- Top rear of a mower's shell, with the controls that a person standing behind uses.
- Datum: x from the mower's middle, y rearward, z from the ground.
- Side sheets: inner faces at x ±303.5. Their upper edges run through (y 209, z 499), (420, 450) and (446, 428).
- Hood: its two latches hook under an edge at (162, 490), within x ±244.
- Bulkhead: a foam seal at y 286 presses up from below. The electrics lie behind it.
- Service cover: upright face at y 444.5, M5 threads at z 413, x 0 and ±230.
- Controls: isolator, stop button (40 mm head), meter and light switch, all for 22 mm holes; an aerial 36 mm across for a 12 mm hole.
- Rain and hosing; a hard slap on the stop button.
- 300 a year, one per mower.

Water and reach set the shape. The desk falls 13° to the rear, so rain runs off, and then drops more steeply to an upright lip. The lip laps 19 mm over the outside of the service cover, so water passes over the joint. Three 5.5 mm holes in it take the cover's screws.

I bend it all from one 1.5 mm DC01 sheet, 607 mm wide. At the front a narrower tongue, 48 mm long, forms the ledge for the latches.

The four controls and the aerial stand in one row, 185 mm down the desk. That puts them behind the bulkhead, in the dry bay, and about 31 mm from the rear crease, which stiffens the sheet under a slap. The isolator and stop button are 61 mm apart, so a hand finds the button's head clear of the key. The 22 mm devices get 22.3 mm holes, and the aerial 12.2 mm.

CAD program (build123d, mm):

```python
"""Rear panel. Ledge for the latches, sloping control desk, and a lip over the service cover."""

from math import acos, cos, degrees, radians, sin, tan
from build123d import *

X = Vector(1, 0, 0)
CLEAR = {3: 3.4, 4: 4.5, 5: 5.5, 6: 6.6, 8: 9, 10: 11}  # ISO 273 clearance holes
SEAM = 0.2  # root gap of welded sheet seams
PANEL_HOLE, SENSOR_HOLE = 22.3, 12.2  # IEC 60947-5-1 mounting hole; hole for the aerial's M12 thread
SHELL_X = 305
SKIN = 1.5
SHELL_IN = SHELL_X - SKIN
NOSE_Y = -406
NOSE_Z = 385
RIM_SLOPE = 10.5
RIM_L = 626
RIM = Plane((0, NOSE_Y, NOSE_Z), X, (0, -sin(radians(RIM_SLOPE)), cos(radians(RIM_SLOPE))))
OPENING_X = 244
OPENING_TO = 578
TAIL = [(420, 450), (446, 428), (446, 303)]
DESK_FROM = RIM.from_local_coords((0, RIM_L, 0))
DESK = Plane(DESK_FROM, X, X.cross(Vector(0, *TAIL[0]) - DESK_FROM))
ISOLATOR_AT, STOP_AT, AERIAL_AT, METER_AT, LIGHT_AT = ((x, 185) for x in (-226, -165, -115, -75, -40))  # on the desk
FLOOR_LAP, FLOOR_SCREWS_X = 24, (-230, 0, 230)


def panel(corners):
    """A flat face through corners (x, y, z), or (x, y, z, radius) where one is rounded."""
    face = Face(Wire.make_polygon([tuple(c)[:3] for c in corners]))
    for c in corners:
        if len(tuple(c)) > 3:
            face = face.fillet_2d(c[3], [face.vertices().sort_by_distance(c[:3])[0]])
    return face


def edges_of(points):
    return list(zip(points, points[1:] + points[:1]))


def common_edge(first, second):
    """Where two outlines share a line: its start, direction and length, and whether they run the same way."""
    for a, b in edges_of(first):
        way = (b - a).normalized()
        for c, d in edges_of(second):
            if max((p - a).cross(way).length for p in (c, d)) < 1e-5:
                low, high = sorted((p - a).dot(way) for p in (c, d))
                low, high = max(low, 0), min(high, (b - a).length)
                if high - low > 0.1:
                    return a + way * low, way, high - low, (d - c).dot(way) > 0


def folded(t, r, *faces, holes=(), relief=0):
    """Sheet of thickness t from the corners of its flat faces on one side, the first anticlockwise as seen from that side.
    Each further face is bent, with inner radius r, from the first one that it meets; where it meets others, an open seam is left.
    holes: wires of the openings in the first face. relief: how far a bend stops short of a corner where it meets another."""
    points = [[Vector(*tuple(c)[:3]) for c in face] for face in faces]
    flats, bends = [panel(face) for face in faces], []
    normal = lambda k: sum((a.cross(b) for a, b in edges_of(points[k])), Vector()).normalized()

    def trim(k, start, way, length, depth):
        inward = normal(k).cross(way)
        for end, out in ((start, -way), (start + way * length, way)):
            sides = [q - end for a, b in edges_of(points[k]) for p, q in ((a, b), (b, a)) if (p - end).length < 1e-5]
            reach, deep = (4 * depth + t, depth) if sides else (t + 0.5, depth + t)
            if not sides or max(side.dot(out) for side in sides) > 1e-5:
                flats[k] -= panel([end - inward, end + out * reach - inward, end + out * reach + inward * deep, end + inward * deep])
        flats[k] -= panel([start - inward, start + way * length - inward, start + way * length + inward * depth, start + inward * depth])

    for k in range(1, len(faces)):
        met = [(j, found) for j in range(k) if (found := common_edge(points[j], points[k]))]
        if met[0][1][3]:
            points[k].reverse()
        for j, (start, way, length, _) in met:
            angle = acos(normal(j).dot(normal(k)))
            convex = normal(j).cross(normal(k)).dot(way) > 0
            setback = (r + t * convex) * tan(angle / 2) if j == met[0][0] else t * tan(angle / 2) + SEAM / 2
            trim(j, start, way, length, setback)
            trim(k, start + way * length, -way, length, setback)
            if j == met[0][0]:
                bends.append((j, k, start, way, length, setback, angle, convex))
    if holes:
        flats[0] = Face(flats[0].faces()[0].outer_wire(), list(holes))
    solids = [Solid.extrude(flat.faces()[0], normal(k) * -t) for k, flat in enumerate(flats)]
    for j, k, start, way, length, setback, angle, convex in bends:
        spans = []
        for side, line in ((j, start + normal(j).cross(way) * setback), (k, start - normal(k).cross(way) * setback)):
            along = [(Vector(v) - line).dot(way) for v in flats[side].vertices() if (Vector(v) - line).cross(way).length < 1e-5]
            spans.append((max(min(along), 0), min(max(along), length)))
        line = start + normal(j).cross(way) * setback
        a, b = line + way * max(s[0] for s in spans), line + way * min(s[1] for s in spans)
        others = [p for bend in bends if bend[1] != k for p in (bend[2], bend[2] + bend[3] * bend[4])]
        a, b = (p + way * step * any((q - end).length < 1e-5 for q in others) for p, step, end in ((a, relief, start), (b, -relief, start + way * length)))
        axis = Axis(line - normal(j) * (r + t), way) if convex else Axis(line + normal(j) * r, -way)
        solids.append(Solid.revolve(panel([a, b, b - normal(j) * t, a - normal(j) * t]), degrees(angle), axis))
    return solids[0].fuse(*solids[1:], glue=True, tol=1e-5)


def rim(x, along, up=0):
    return RIM.from_local_coords((x, along, up))


FLOOR_TOP_Z = TAIL[1][1] - FLOOR_LAP + 9

half, tongue = SHELL_IN - SEAM / 2, OPENING_X - SEAM
profile = [(DESK_FROM.Y, DESK_FROM.Z), *TAIL[:2], (TAIL[1][0], TAIL[1][1] - FLOOR_LAP)]
faces = [[(-half, *a), (half, *a), (half, *b), (-half, *b)] for a, b in zip(profile, profile[1:])]
ledge = [rim(-tongue, OPENING_TO), rim(tongue, OPENING_TO), rim(tongue, RIM_L), rim(-tongue, RIM_L)]
with BuildPart() as rear:
    add(folded(SKIN, SKIN, *faces, ledge))
    with Locations(DESK):
        with Locations(ISOLATOR_AT, STOP_AT, METER_AT, LIGHT_AT):
            Hole(PANEL_HOLE / 2, SKIN)
        with Locations(AERIAL_AT):
            Hole(SENSOR_HOLE / 2, SKIN)
    with Locations(Plane.XZ.offset(SKIN - TAIL[2][0])), Locations([(x, FLOOR_TOP_Z) for x in FLOOR_SCREWS_X]):
        Hole(CLEAR[5] / 2, SKIN)

result = rear.part
```
